In a gas chromatograph's inlet, the sample evaporates in a glass liner. This part is the hot, gas-tight housing round that liner. Heights are from the underside of its mounting flange.

- Liner: 6.4 mm across, 78.5 long, standing on a flat seal at -59 and sealed near the top by an FKM O-ring, 6.1 x 1.5, which an insert presses down at +13.
- Gas must flow back up outside the liner and leave sideways at +5 by a brazed 1.6 mm tube.
- Below: a nut, M12 x 1, engaging from -58 to -51, presses the flat seal on.
- Above: a nut, M20 x 1, reaching down to +7.5, holds the insert.
- A heater block, bore 12.1, covers -51 to -0.3.
- The flange, 3 thick with a 12.2 hole, is welded on.
- 400 °C, clean and inert.
- 1,000 a year.

Everything here is round about one axis, and hot sample vapour touches it, so I turn it from stainless 316 bar, 72 mm long.

The bore is 7 mm. That leaves 0.3 mm round the liner, a ring of 6.3 mm², for the returning gas; the side port narrows to 1.1 mm². At the top the bore opens in a 45° cone to 10.6 mm, which squeezes the liner's sealing ring against the glass as the insert comes down. At 400 °C the brief's FKM ring won't last there: it stands about 200 °C in long service, and even 20 W flowing up through the steel from the heater block leaves the cone only some 90 °C cooler than the block, which is over 100 °C too hot. So I ask the designer of the liner's seal for a graphite ring, round in section, 1.5 mm thick and 6.5 mm in bore, which must take its place before the inlet runs this hot. Graphite doesn't stretch as rubber does, so a bore of 6.1 mm wouldn't pass over the liner. Laid in the cone, this ring stands 0.5 mm above the mouth, and the insert presses it down by that much before it meets the body.

Outside, the long shank is 12 mm, so the heater block slides on closely, and its foot carries the M12 x 1 thread. An undercut of 10.4 mm above the thread leaves a 1.7 mm wall, the thinnest section. The head steps out at +3, so the flange slips on from below and is welded against a shoulder. Above an 18.4 mm neck, which takes the side port, comes the M20 x 1 thread.

The side port is a socket 1.7 mm across and 4 deep, with a 1.2 mm hole through the last 1.7 mm of wall. A plain 1.6 mm hole, the tube's own size, would leave no gap for the braze and nothing to stop the tube short of the liner. The socket gives the braze 0.05 mm all round, and its floor stops the tube 2 mm from the glass. The 1.2 mm hole has 1.1 mm², so the ring round the liner is still the wider way.

CAD program (build123d, mm):

```python
"""Inlet body. Its flange's underside lies on z = 0. The liner stands out of it, with its graphite ring in the cone of the mouth; the split flow returns outside the liner."""

import math
from build123d import *

def mid(span):
    return (span[0] + span[1]) / 2


def sign(way):
    return -1 if way[0] == "-" else 1


INLET_Z = (392, 464)
INLET_FLANGE = 451
INSERT_NUT_Z = 458.5
INLET_PORTS = {"carrier": ("+X", 469.6, 8), "purge": ("-X", 473.7, 8), "split": ("+Y", 456, 9.2)}  # way, height, radius
PORT_HOLE, PORT_SOCKET = 1.2, (1.7, 4)  # the socket's width and depth: a gas line of 1.6 stops at its floor, with a gap for the braze
INLET_FLANGE_T = 3
CUT = Mode.SUBTRACT


def spot(axis, u, v, w):
    return Vector({"X": (w, u, v), "Y": (u, w, v), "Z": (u, v, w)}[axis[-1]])


def toward(way):
    return spot(way, 0, 0, sign(way))


def place(at, way="+Z", x=None):
    """A place whose z points along way, and whose x along x."""
    return Location(Plane(at, x_dir=toward(x or ("+Y" if way[-1] == "X" else "+X")), z_dir=toward(way)))


def contour(axis, outline, w):
    """The outline as a wire at height w, with its corners rounded."""
    points, radii = [spot(axis, *c[:2], w) for c in outline], [c[2] if len(c) > 2 else 0 for c in outline]
    if len(points) == 4 and all(abs((points[k] - points[k - 1]).length - 2 * radii[k]) < 1e-6 for k in range(4)):
        return Wire.make_circle(radii[0], Plane(place((points[0] + points[2]) / 2, axis[-1])))
    corners = []
    for before, p, after, r in zip([points[-1], *points], points, [*points[1:], points[0]], radii):
        a, b = (before - p).normalized(), (after - p).normalized()
        half = math.acos(max(-1, min(1, a.dot(b)))) / 2
        corners.append((p + a * (r / math.tan(half)), p + (a + b).normalized() * (r / math.sin(half) - r), p + b * (r / math.tan(half))) if r else (p, None, p))
    edges = []
    for (start, middle, end), (following, _, _) in zip(corners, [*corners[1:], corners[0]]):
        edges += [Edge.make_three_point_arc(start, middle, end)] if middle is not None else []
        edges += [Edge.make_line(end, following)] if (following - end).length > 1e-6 else []
    return Wire(edges)


def rods(axis, centres, d, span, mode=Mode.ADD):
    with Locations(*[place(spot(axis, u, v, mid(span)), axis[-1]) for u, v in centres]):
        Cylinder(d / 2, abs(span[1] - span[0]), mode=mode)


def holes(axis, centres, d, span):
    rods(axis, centres, d, span, CUT)


def turned(profile, mode=Mode.ADD):
    """A profile of corners (radius, z), revolved about z."""
    revolve(Face(contour("Y", profile, 0)), Axis.Z, mode=mode)


def inlet_ports(z, *names):
    """The gas lines are brazed into these; z is the height of the piece's origin."""
    for way, high, r in (INLET_PORTS[name] for name in names):
        holes(way, [(0, high - z)], PORT_HOLE, (0, r * sign(way)))
        holes(way, [(0, high - z)], PORT_SOCKET[0], ((r - PORT_SOCKET[1]) * sign(way), r * sign(way)))


low, top, nut = [z - INLET_FLANGE for z in (*INLET_Z, INSERT_NUT_Z)]
with BuildPart() as body:
    turned([(3.5, low), (5.2, low), (5.2, low + 2), (6, low + 2.8), (6, low + 8), (5.2, low + 8), (5.2, low + 10), (6, low + 10), (6, INLET_FLANGE_T), (9.2, INLET_FLANGE_T), (9.2, nut),
            (10, nut), (10, top - 0.8), (9.2, top), (5.3, top), (3.5, top - 1.8)])
    inlet_ports(INLET_FLANGE, "split")

result = body.part
```
